Front door of the control box on a gas cabinet, 200 a year.

Datum: middle of the door's front face; x right, z up, y back.

- Box frame: face at y 40, 680 wide.
- Hinge: 280 long, pin at x -337.5, y 37.5, with a 15 mm leaf for the door. Opens past 90°.
- Sealing rim of the box: 620 x 264 outside, middle at z -5, edge at y 7. A 6 mm sponge strip goes between.
- Emergency stop and reset buttons for 22.3 mm holes at x 245 and -245, z -49.
- Two lamps for 28 x 46 cut-outs at x ±147, z -10.
- Two M5 screws into the frame at x 320, z ±107, each in a sleeve 10 across and 37 long, which is welded to the door's back and stops it on the frame.
- Room: z -155 to 145.
- Load: a hard slap on the stop button.
- Indoors.

A slap on the stop button must not dent the door, so it is a 3 mm mild steel tray, laser cut, bent, welded at the corners and powder coated. It measures 680 x 290.

Three flanges are 39 deep and end 1 mm before the frame, so they hide the rim and the gap. On the hinge side the flange is only 35 deep and turns inward by 18. That return carries the hinge's 15 mm leaf on its back and leaves the 5 mm knuckle its place in front of the frame.

The top and bottom flanges are cut back to 35 for the first 18 mm from the hinge side, level with the return.

The bends between the front and the two side flanges are 278 mm long. Flanges of that length would end 3 mm short of the top and bottom ones, which is too wide a gap to weld well. From y 6 back, both side flanges, and the return with its flange, are therefore 2.8 mm longer at each end, 283.6 in all, which leaves 0.2.

The button and lamp openings lie well inside the sealing rim. The two 5.5 mm screw holes lie outside it and need no seal.

CAD program (build123d, mm):

```python
"""Box door. From the middle of its front face x runs right, y up and z toward the operator: the brief's z is y here, and its y is -z.

BUTTON_Z, LAMP_Z and LID_Z are heights above the floor on which the cabinet stands.
"""

from build123d import *

WALL = 3
SEAM = 0.2  # gap at a corner, sideways and upright; corners and bend reliefs are welded shut, and drawn without the bead
CLEAR = {3: 3.4, 4: 4.5, 5: 5.5, 6: 6.6, 8: 9, 12: 14}
WIDTH = 680
BODY_H = 1900
FRONT_Y = 40  # face of the door frame
BOX_HINGE = dict(knuckle=5, t=1, leaf=15, length=280, knuckles=10, screw=3, row=9.5, screws=3)
BOX_H = 300
LID_H, LID_DEPTH, LID_RETURN = 290, 39, 18
LID_Z = BODY_H + BOX_H - LID_H / 2
LID_SCREWS = [(320, LID_Z + s * 107) for s in (-1, 1)]
BUTTON_X = 245
BUTTON_Z = 2006
BUTTON_HOLE = 22.3
LAMP_X = 147
LAMP_Z = 2045
LAMP_CUT = (28, 46)
MIDDLE = ((0, 0),)


def grid(dx, dy, nx=2, ny=2, at=(0, 0)):
    return [(at[0] + (i - (nx - 1) / 2) * dx, at[1] + (j - (ny - 1) / 2) * dy) for j in range(ny) for i in range(nx)]


def pad(size, z0, z1, at=MIDDLE, r=0, on=Plane.XY, mode=Mode.ADD):
    with BuildSketch(on.offset(z0)) as outline:
        with Locations(*at):
            RectangleRounded(size[0], size[1], r) if r else Rectangle(size[0], size[1])
    extrude(outline.sketch, amount=z1 - z0, dir=on.z_dir, mode=mode)


def pocket(size, z0, z1, at=MIDDLE, r=0, on=Plane.XY):
    pad(size, z0, z1, at, r, on, Mode.SUBTRACT)


def boss(d, z0, z1, at=MIDDLE, on=Plane.XY, mode=Mode.ADD):
    with BuildSketch(on.offset(z0)) as outline:
        with Locations(*at):
            Circle(d / 2)
    extrude(outline.sketch, amount=z1 - z0, dir=on.z_dir, mode=mode)


def drill(d, z0, z1, at=MIDDLE, on=Plane.XY):
    boss(d, z0, z1, at, on, Mode.SUBTRACT)


def folded(path, t, length, on=Plane.XZ):
    """Sheet bent at right angles. path follows one face, and the metal lies on its right; it runs length / 2 to each side of the plane."""
    points = [Vector(p) for p in path]
    ways = [(b - a).normalized() for a, b in zip(points, points[1:])]
    rights = [Vector(), *(Vector(w.Y, -w.X) * t for w in ways), Vector()]
    others = [p + a + b for p, a, b in zip(points, rights, rights[1:])]
    with BuildSketch(on) as section:
        with BuildLine():
            Polyline(*points, *others[::-1], close=True)
        make_face()
        for p, q, a, b in zip(points[1:], others[1:], ways, ways[1:]):
            outside, inside = (p, q) if a.cross(b).Z < 0 else (q, p)
            fillet(section.vertices().sort_by_distance(outside)[0], 2 * t)
            fillet(section.vertices().sort_by_distance(inside)[0], t)
    extrude(section.sketch, amount=length / 2, both=True)


def channel(width, depth):
    return [(-width / 2, -depth), (-width / 2, 0), (width / 2, 0), (width / 2, -depth)]


def pan(w, h, depth, t, across=None):
    """A tray with its outer face on z = 0 and four flanges folded down; without across, all four reach the corners."""
    folded(across or channel(w, depth), t, h - 4 * t)
    folded(channel(h, depth), t, w - 4 * t, Plane.YZ)
    pad((w - 2 * t - 2 * SEAM, t), -depth, -2 * t, grid(0, h - t, 1, 2))
    if not across:
        pad((t, h - 2 * t - 2 * SEAM), -depth, -2 * t, grid(w - t, 0, 2, 1))


def shifted(points, x, y):
    return [(x + u, y + v) for u, v in points]


half, hinge_side = WIDTH / 2, FRONT_Y - BOX_HINGE["knuckle"]
with BuildPart() as lid:
    pan(WIDTH, LID_H, LID_DEPTH, WALL, [(LID_RETURN - half, -hinge_side), (-half, -hinge_side), (-half, 0), (half, 0), (half, -LID_DEPTH)])
    side_length = LID_H - 2 * WALL - 2 * SEAM  # behind their bends, the side flanges and the return reach the corners
    folded([(LID_RETURN - half, -hinge_side), (-half, -hinge_side), (-half, -2 * WALL)], WALL, side_length)
    pad((WALL, side_length), -LID_DEPTH, -2 * WALL, [(half - WALL / 2, 0)])
    pocket((2 * LID_RETURN, LID_H), -LID_DEPTH, -hinge_side, [(-half, 0)])  # room to swing
    drill(BUTTON_HOLE, -WALL, 0, grid(2 * BUTTON_X, 0, 2, 1, (0, BUTTON_Z - LID_Z)))
    pocket(LAMP_CUT, -WALL, 0, grid(2 * LAMP_X, 0, 2, 1, (0, LAMP_Z - LID_Z)))
    drill(CLEAR[5], -WALL, 0, shifted(LID_SCREWS, 0, -LID_Z))

result = lid.part
```
